At up to 8,500 rpm this part turns inside a strain wave gear and holds a thin ball bearing oval, 0.18 mm out and in from round. The bearing's inner race, 14.2 mm in the bore when round, reaches from the front face, the datum, to 3 mm behind it; its cage has a 16 mm bore, and a 19.7 mm space behind the bearing is free to a depth of 10 mm. In front lies the motor's hub, with a 7 mm shaft through the middle and four M1.6 screws on a 10 mm circle, which brings 0.12 N m at worst before losses; the series is 3,000 a year.

The oval sets how deep the gear's teeth mesh, so it has to be true to the shaft's bore. The cam is turned and bored from 420 stainless bar, which needs no plating on its fits; the oval is then milled and the holes are tapped.

Its half axes are 7.28 and 6.90 mm. The long one is the race's radius plus the lift. The short one is the radius less the lift, and 0.02 mm less again, as room for retaining compound: the race bears on the two lobes and is bonded between them.

A shoulder 15.2 mm across and 1 mm thick stops the race at 3 mm, and stays 0.4 mm inside the cage. The four threads run through all 4 mm of the cam, with 0.7 mm of wall to the 7 mm bore.

The model, in FreeCAD:

```python
"""Cam, built about z: its front face, the datum, lies at z = FRONT_Z, and its shoulder is on the side toward z = 0."""

import math

import FreeCAD as App
import Part
from FreeCAD import Vector

FRONT_Z = 11.5
EDGE = 0.15
BOND_GAP = 0.02  # room for retaining compound
M1_6 = 1.6
M1_6_SINK = 1.9
WAVE = 0.18  # the cam's lift, the same from the oval's front to its back; cams of one girth are sorted by it to set the backlash
CAM_D, CAM_W = 14.2, 4
CAM_Z = FRONT_Z - CAM_W
CAM_MAJOR, CAM_MINOR = CAM_D / 2 + WAVE, CAM_D / 2 - WAVE - BOND_GAP  # the race bears on the lobes and is bonded between them
CAM_BORE = 7  # H7, for the motor's shaft
CAM_PCD, CAM_HOLES = 10, 4  # M1.6, through which the motor's hub drives it
CAM_SHOULDER_D = 15.2
RACE_W = 3


seat = FRONT_Z - RACE_W
shoulder = Part.makeCylinder(CAM_SHOULDER_D / 2, seat - CAM_Z, Vector(0, 0, CAM_Z))
shoulder = shoulder.makeChamfer(EDGE, [e for e in shoulder.Edges if abs(e.CenterOfMass.z - CAM_Z) < 1e-4])

ellipse = Part.Ellipse(Vector(0, 0, seat), CAM_MAJOR, CAM_MINOR)
oval = Part.Face(Part.Wire([ellipse.toShape()])).extrude(Vector(0, 0, RACE_W))
oval = oval.makeChamfer(EDGE, [e for e in oval.Edges if abs(e.CenterOfMass.z - FRONT_Z) < 1e-4])

cam = shoulder.fuse(oval).removeSplitter()
cam = cam.cut(Part.makeCylinder(CAM_BORE / 2, CAM_W, Vector(0, 0, CAM_Z)))
bore_edges = [e for e in cam.Edges if isinstance(e.Curve, Part.Circle) and abs(e.Curve.Radius - CAM_BORE / 2) < 1e-4]
cam = cam.makeChamfer(EDGE, bore_edges)

for i in range(CAM_HOLES):
    angle = 2 * math.pi * i / CAM_HOLES
    x, y = CAM_PCD / 2 * math.cos(angle), CAM_PCD / 2 * math.sin(angle)
    sink = M1_6_SINK / 2  # at 90 degrees, as deep as its radius
    cam = cam.cut(Part.makeCylinder(M1_6 / 2, CAM_W, Vector(x, y, CAM_Z)))
    cam = cam.cut(Part.makeCone(0, sink, sink, Vector(x, y, FRONT_Z - sink)))

result = cam
Part.show(result)
```
